Four 1.2 mm contacts of a motor's 200 V power socket, three phases and earth, need an insulating block that holds them apart and guides the cable's plug, which fits one way only. Heights are from the socket's seat: the block stands in a 12 x 13 mm opening of a housing whose top is at 4.3 mm and whose underside has a recess 14.4 mm wide and 1.2 deep to hold it down; the contacts, on a 5 x 4.7 mm grid, come in from below and end at 4.1 mm, earth at 5.3; the two rear ones are straight, each with a collar that tapers at 45 degrees from 2.7 mm across, 0.7 below the seat; and the plug's sleeves need 4.2 x 3.9 mm each, with the two front ones clipped by 1.1 mm at their front corners. Underneath, in a 9 x 16 mm window, one contact turns sideways with its top 0.7 mm below the seat and runs to 6.35 mm off centre, while an earth lug fills the other side from 3.9 mm outward; 20,000 a year.

Insulation between the ways settles the form: a block with four separate wells, moulded in flame-rated nylon, which is tough enough for thin webs that a plug rubs against.

The block is 11.8 x 12.8 mm, 0.1 mm clear all round in its opening, and 6 mm high, so even the longer earth contact stays 0.7 mm below the rim. The wells leave webs of 0.8 mm between them, 0.72 at the rim, and a 1.2 mm floor. The clipped corners of the two front wells key the plug. The wells have their 4.2 x 3.9 mm at the floor, and the draft opens them to 4.28 x 3.98 at the rim. With 4.2 x 3.9 at the rim, they would narrow to 4.12 x 3.82 at the floor, 0.08 mm less than the sleeves need.

A ledge 1.2 mm wide and 1.2 thick lies under the housing, so pulling the plug cannot draw the block out.

Each contact has a 1.3 mm hole, coned underneath to lead it in from below. The cones also stop the collars of the two rear contacts, so the plug cannot pull those up. A pad reaches 0.7 mm below the seat and backs the contact that turns sideways, so pulling the plug off cannot lift it. On the other side the pad ends 3.6 mm off centre, 0.3 mm short of the earth lug. With a gap of only 0.05 mm, a lug crimped 0.1 mm out of place could catch the pad and hold the block off its seat. The two cones there just break through the pad's edge, which does no harm. The walls of the block and its wells are drafted for a mould that simply opens.

CAD program (FreeCAD, mm):

```python
"""Insulating block of the power socket."""

import math
import FreeCAD as App
import Part
from FreeCAD import Vector

DRAFT = 0.5  # long walls and mouldings
CORE_DRAFT = 3  # the pad underneath
LEAD = 0.3  # room between the pad and the window's ends, on each side
BUSH_Y = 11.5
INSERT_L = 11.8
INSERT_W = 12.8
INSERT_H = 6
LEDGE, LEDGE_T = 1.2, 1.2
WINDOW_L = 9
INSERT_SUNK = 0.7
WAY_PITCH, WAY_SIZE, WAY_KEY = (5, 4.7), (4.2, 3.9), 1.1  # the size is that at the floor
WAY_FLARE = 0.042  # what the draft adds to each side of a way by the rim
CONTACT_D = 1.2
CONTACT_PLAY = 0.1
CRANK_Y = 6.35
EARTH_SCREW = (-WAY_PITCH[0] / 2, -BUSH_Y)
LUG_REACH = 7.6
LUG_GAP = 0.3  # between the pad and the earth lug


def rectangle(length, width, centre, key=0):
    """A level rectangle; key clips its two corners on the -x side."""
    x, y = length / 2, width / 2
    if key:
        points = [(key - x, -y), (x, -y), (x, y), (key - x, y), (-x, y - key), (-x, key - y)]
    else:
        points = [(-x, -y), (x, -y), (x, y), (-x, y)]
    points = [centre + Vector(px, py, 0) for px, py in points]
    return Part.makePolygon(points + points[:1])


def rounded_rectangle(length, width, radius, centre):
    """A level rectangle with round corners."""
    x, y = length / 2 - radius, width / 2 - radius
    corners = [centre + Vector(*p) for p in ((x, y, 0), (-x, y, 0), (-x, -y, 0), (x, -y, 0))]
    arcs = [Part.makeCircle(radius, c, Vector(0, 0, 1), 90 * i, 90 * (i + 1)) for i, c in enumerate(corners)]
    out = [Vector(0, radius, 0), Vector(-radius, 0, 0), Vector(0, -radius, 0), Vector(radius, 0, 0)]
    edges = []
    for i in range(4):
        edges += [arcs[i], Part.makeLine(corners[i] + out[i], corners[(i + 1) % 4] + out[i])]
    return Part.Wire(edges)


def make_power_insert():
    """Its origin lies in the socket's seat. The two front ways have clipped corners as a key. The contacts go in from below."""
    length, width = INSERT_L + 2 * LEDGE, INSERT_W + 2 * LEDGE
    ledge = Part.makeBox(length, width, LEDGE_T, Vector(-length / 2, -width / 2, 0))

    inset = INSERT_H * math.tan(math.radians(DRAFT))
    body = Part.makeLoft([
        rectangle(INSERT_L, INSERT_W, Vector(0, 0, 0)),
        rectangle(INSERT_L - 2 * inset, INSERT_W - 2 * inset, Vector(0, 0, INSERT_H)),
    ], True, True)

    # the pad that backs the cranked contact, and stops short of the earth lug
    low, high = EARTH_SCREW[1] + LUG_REACH + LUG_GAP, CRANK_Y + CONTACT_D / 2
    length, width, y = WINDOW_L - 2 * LEAD, high - low, (low + high) / 2
    inset = INSERT_SUNK * math.tan(math.radians(CORE_DRAFT))
    pad = Part.makeLoft([
        rounded_rectangle(length - 2 * inset, width - 2 * inset, 1 - inset, Vector(0, y, -INSERT_SUNK)),
        rounded_rectangle(length, width, 1, Vector(0, y, 0)),
    ], True, True)

    block = ledge.fuse(body).removeSplitter().fuse(pad).removeSplitter()

    places = [(x, y) for x in (-WAY_PITCH[0] / 2, WAY_PITCH[0] / 2) for y in (-WAY_PITCH[1] / 2, WAY_PITCH[1] / 2)]
    length, width = WAY_SIZE[0] + 2 * WAY_FLARE, WAY_SIZE[1] + 2 * WAY_FLARE
    inset = (INSERT_H - LEDGE_T) * math.tan(math.radians(DRAFT))
    for x, y in places:
        key = WAY_KEY if x < 0 else 0
        floor_key = key - inset * (2 - math.sqrt(2)) if key else 0  # all walls of the way lean alike
        way = Part.makeLoft([
            rectangle(length - 2 * inset, width - 2 * inset, Vector(x, y, LEDGE_T), floor_key),
            rectangle(length, width, Vector(x, y, INSERT_H), key),
        ], True, True)
        block = block.cut(way)

    r = (CONTACT_D + CONTACT_PLAY) / 2
    for x, y in places:
        base = Vector(x, y, -INSERT_SUNK)
        block = block.cut(Part.makeCylinder(r, INSERT_SUNK + INSERT_H, base))
        block = block.cut(Part.makeCone(r + INSERT_SUNK, r, INSERT_SUNK, base))
    return block.removeSplitter()


result = make_power_insert()
Part.show(result)
```
